- Parks a hand spray lance on the end of a polypropylene tank.
- The lance is a 7 mm tube of about 0.4 kg, held level near its balance point. It is put in and taken out sideways, with a gloved hand.
- Neighbour: the tank's upright end wall, 4 mm thick, of polypropylene. It may not be pierced. Behind the clip's top 7 mm it curves away, by 0.8 mm at the top edge.
- The end wall with the clip faces forward on one tank and rearward on the other.
- The robot moves slowly over rough floors.
- Disinfectant runs over it daily.
- 200 a year, one on each tank.

The wall may not be pierced, so the clip is welded on, and only polypropylene welds to polypropylene. It is cut by laser from 15 mm sheet. A moulded clip would need a tool for 200 small pieces a year.

The block is 26 × 20 mm, with the whole 26 × 15 mm back as the weld face. The wall curves away by 0.8 mm at the top edge, so the hot-plate weld must sink the clip by 1 mm to close there. The mouth is 8.3 mm wide between its rounded lips, which lets the 7 mm tube in without force. Inside, the slot widens to 10.7 mm. Its lower side slopes down towards the tank by 2 in 13, and by 1.2 mm in all, so on a level floor the lance's own weight keeps it at the back, in a corner of 4 mm radius.

The jaws are 7.7 mm thick at the root. They are too stiff to snap over a tube but hard to break off. The price is that only weight and friction hold the lance, so a hard jolt could throw it out. Less may do: on a slope of 2 in 13, a tube that is free to roll leaves its seat at 0.15 g, or on a ramp of 9°. The mouths face forward and rearward, so a sharp stop or start reaches that. That needs a test on a rough floor, with sharp stops and on a ramp. If the lance comes out, the slot's lower side must be steeper.

CAD program (CadQuery, mm):

```python
"""Lance clip, drawn lying on its side: the back, y = 0, is welded to the tank; x runs down the wall, y out from it and z along the lance."""

import cadquery as cq

t = 15

mouth = (
    cq.Workplane("XY")
    .polyline([(4, 20), (6, 7), (-6, 7), (-4, 20)])
    .close()
    .extrude(t)
    .edges("|Z and <Y")
    .fillet(4)
)

lance_clip = (
    cq.Workplane("XY")
    .box(26, 20, t, centered=(True, False, False))
    .edges("|Z and >Y")
    .fillet(3)
    .cut(mouth)
    .edges("|Z")
    .edges(cq.selectors.BoxSelector((-5, 19, -1), (5, 21, t + 1)))
    .fillet(1)
)

result = lance_clip
```
